- Keeps the sliding jaw of a screw clamp from lifting or tipping off its bed.
- Datum: underside of the bed, at the centre of the jaw; y is the direction of sliding.
- The bed has a through slot 14 wide along y. The jaw's tongue, 24 long, passes through it and ends 0.3 below the bed, with two M6 threads, 13 deep, at y ±6.
- The jaw's sole on top of the bed is also 24 long.
- Load: the screw pushes with 2.9 kN. If the workpiece touches only the edge of the jaw's pad, 14 off the screw's line, 41 N m tips the jaw either way.
- Room: a fixed lug stands 22 to one side of the slot's centre line, and a moving latch arm passes 19 below the bed.
- It slides 65 in abrasive dust, without lubrication being certain.
- 30 a year.

A plate screwed to the end of the tongue and wider than the slot does the job. The tongue's 0.3 is its running clearance, so it needs no step.

It is 36 wide, which gives 11 of overlap on each side of the slot and stays 4 from the lug. Along the slide it is 32 long, 4 beyond the tongue at both ends. When the jaw tips about the edge of its sole, the keeper's far end holds it at a lever of 12 + 16 = 28, with 41 N m / 0.028 m = about 1,450 N.

That force bends the plate at the nearer screw, 10 from the end. Through the hole, 29.4 x 5 of section remain: 1,450 x 10 / 122 = 119 MPa, half the yield of S235. A 3 mm plate would see about 330 MPa and bend.

I laser-cut it with two 6.6 holes, tumble it so that no burr scores the bed, and blacken it, as paint would rub off.

CAD program (build123d, mm):

```python
"""Jaw keeper. Its underside is on z = 0, which lies 5.3 below the underside of the bed."""

from functools import cache
from build123d import *

JAW_T = 24
KEEPER_W = 36
KEEPER_T = 5
KEEPER_HOLES = 12
CLEAR = {4: 4.5, 5: 5.5, 6: 6.6, 8: 9, 10: 11, 12: 13.5}


def pair(spacing):
    return -spacing / 2, spacing / 2


def holes(places, d):
    with Locations(*places):
        Hole(d / 2)


@cache
def make_jaw_keeper():
    with BuildPart() as piece:
        with BuildSketch():
            RectangleRounded(KEEPER_W, JAW_T + 8, 2)
        extrude(amount=KEEPER_T)
        holes([(0, y) for y in pair(KEEPER_HOLES)], CLEAR[6])
    return piece.part


result = make_jaw_keeper()
```
